At the front of a crimping tool, this piece positions the cable and the plug and encloses two jaws. Distances are from the front edge of the tool's steel channel, and from the cable's axis.
- Channel: 16 mm wide inside, floor 18.5 mm below the axis, 2.5 mm bends.
- A 5 mm steel end wall, from 8 to 13 mm, 12 mm below the axis to 6.5 mm above, slides in from the side after this piece is in place. It takes all the thrust.
- Jaws 1.5 mm thick lie on its rear face and swing sideways. A 4 mm spring lies across between their heels, 14.2 mm below the axis.
- Jaw pins, 3 mm, 4.2 mm either side and 7.7 mm below: heads 4.6 mm across, in front of the wall; ends at 17.5 mm.
- Cable up to 7.6 mm, laid in from above; plug body up to 11 mm, behind the jaws.
- 30,000 a year.

With the thrust in the steel wall, this piece only locates things, so it is moulded in PA6-GF30. It is 15.9 mm wide and stands between the channel's sides.

A slot runs right across it, 6.7 mm wide for wall and jaws together, with 0.2 mm of play. The end wall slides through the slot and keeps the piece from coming out. Alone it would let the piece rise 4.6 mm, but the jaw pins, whose ends enter the piece, hold it down, so it needs no screw. In front of the wall stands a 2.2 mm face, with a lip over the wall's top. Below, the slot widens into a chamber for the heels and their spring.

The cable's way is 7.9 mm wide, open above, and flares by 7° a side, so that the cable drops in. The plug's bed is a shallow trough of 5.7 mm radius, which takes an 11 mm body. Holes of 5 mm admit the pins' heads, and 3.1 mm holes in the rear steady their ends.

The mould parts on the middle plane, which frees the slot from both sides. One slide forms the ways, another the pin holes.

The part in OpenSCAD (millimetres):

```openscad
// Cradle. x runs rearward from the channel's front edge, z upward from the channel's underside.

$fn = 96;
eps = 0.01;

BODY_BEND = 2.5;
AXIS_Z = 20;  // the cable's axis
DRAFT = 1;
CORE_R = 0.7;
WALL_X = 10.5;
WALL_LOW = 8;
WALL_HIGH = 26.5;
WALL_T = 5;
WALL_FRONT = WALL_X - WALL_T / 2;
WALL_BACK = WALL_X + WALL_T / 2;
SLOT_X = 12.7;
JAW_PIN_Y = 4.2;
JAW_PIN_Z = 12.3;
JAW_PIN_L = 9.5;
JAW_PIN_HEAD_D = 4.6;
JAW_T = 1.5;
JAW_HOLE = 3.1;
JAW_X = WALL_BACK + JAW_T / 2;
CRADLE_W = 15.9;
CRADLE_FRONT = 5.8;
CRADLE_REAR = 21.5;
CRADLE_HIGH = 29;
CRADLE_TOP = 16.5;
CRADLE_R = 5.7;  // takes a plug body up to 11.4
CABLE_WAY = 7.9;
WAY_LEAD = 7;
CRADLE_LOW = 1.7;
CRADLE_FLOOR = 3.4;
CRADLE_CORE = 19;
JAW_PLAY = 0.2;
CRADLE = [
    [CRADLE_FRONT, CRADLE_LOW, 0.5],
    [CRADLE_REAR, CRADLE_LOW, 0.5],
    [CRADLE_REAR, CRADLE_TOP, 0.5],
    [WALL_BACK + JAW_T + JAW_PLAY, CRADLE_TOP, 0.3],
    [WALL_BACK + JAW_T + JAW_PLAY, WALL_LOW + JAW_PLAY, 0.5],
    [CRADLE_CORE, WALL_LOW + JAW_PLAY, CORE_R],
    [CRADLE_CORE, CRADLE_FLOOR, CORE_R],
    [WALL_FRONT, CRADLE_FLOOR, CORE_R],
    [WALL_FRONT, WALL_HIGH + 0.6, 0.5],
    [SLOT_X, WALL_HIGH + 0.6, 0.3],
    [SLOT_X, CRADLE_HIGH, 0.8],
    [CRADLE_FRONT, CRADLE_HIGH, 2.5]
];

function xz(row) = [row[0], row[1]];
function unit(v) = v / norm(v);

// Points through square corners [x, z, radius], counterclockwise, drawn in by the inset.
function outline(rows, inset = 0) = [
    for (i = [0 : len(rows) - 1])
        let (
            n = len(rows),
            corner = xz(rows[i]),
            radius = rows[i][2],
            back = unit(xz(rows[(i + n - 1) % n]) - corner),
            ahead = unit(xz(rows[(i + 1) % n]) - corner),
            center = corner + (back + ahead) * radius,
            convex = ahead[0] * back[1] - ahead[1] * back[0] > 0,
            r = convex ? radius - inset : radius + inset,
            steps = $fn / 4
        )
        for (k = [0 : steps])
            let (a = 90 * k / steps)
            center - (ahead * cos(a) + back * sin(a)) * r
];

// Extrudes a profile in y and z along x.
module along_x(start, end) {
    translate([start, 0, 0])
        rotate([90, 0, 90])
            linear_extrude(end - start)
                children();
}

// The profile, drafted from the middle to both sides.
module drafted_body() {
    inset = CRADLE_W / 2 * tan(DRAFT / 2);
    middle = outline(CRADLE);
    side = outline(CRADLE, inset);
    n = len(middle);
    polyhedron(
        points = concat(
            [for (p = side) [p[0], -CRADLE_W / 2, p[1]]],
            [for (p = middle) [p[0], 0, p[1]]],
            [for (p = side) [p[0], CRADLE_W / 2, p[1]]]
        ),
        faces = concat(
            [[for (i = [n - 1 : -1 : 0]) i]],
            [for (k = [0, n], i = [0 : n - 1])
                let (j = (i + 1) % n)
                each [[k + i, k + j, k + n + j], [k + i, k + n + j, k + n + i]]],
            [[for (i = [0 : n - 1]) 2 * n + i]]
        ),
        convexity = 6
    );
}

module envelope() {
    along_x(0, CRADLE_REAR + 1)
        translate([0, (CRADLE_LOW + CRADLE_HIGH) / 2])
            offset(r = BODY_BEND)
                offset(delta = -BODY_BEND)
                    square([CRADLE_W, CRADLE_HIGH - CRADLE_LOW], center = true);
}

module way(width, start, end) {
    rise = CRADLE_HIGH - AXIS_Z + 1;
    low = width / 2;
    high = width / 2 + rise * tan(WAY_LEAD);
    along_x(start, end)
        translate([0, AXIS_Z]) {
            circle(d = width);
            polygon([[-low, 0], [low, 0], [high, rise], [-high, rise]]);
        }
}

// The cable's way through the cradle's front, and the plug's bed behind the jaws.
module cradle_ways() {
    way(CABLE_WAY, CRADLE_FRONT - 1, JAW_X + eps);
    way(2 * CRADLE_R, JAW_X, CRADLE_REAR + 1);
}

// For the heads and the ends of the jaw pins.
module cradle_holes() {
    head = JAW_PIN_HEAD_D + 2 * JAW_PLAY;
    front = CRADLE_FRONT - 1;
    end = WALL_FRONT + JAW_PIN_L + 1;
    for (y = [-JAW_PIN_Y, JAW_PIN_Y]) {
        along_x(front, WALL_X)
            translate([y, JAW_PIN_Z])
                circle(d = head);
        along_x(front, end)
            translate([y, JAW_PIN_Z])
                circle(d = JAW_HOLE);
    }
}

difference() {
    intersection() {
        drafted_body();
        envelope();
    }
    cradle_ways();
    cradle_holes();
}
```
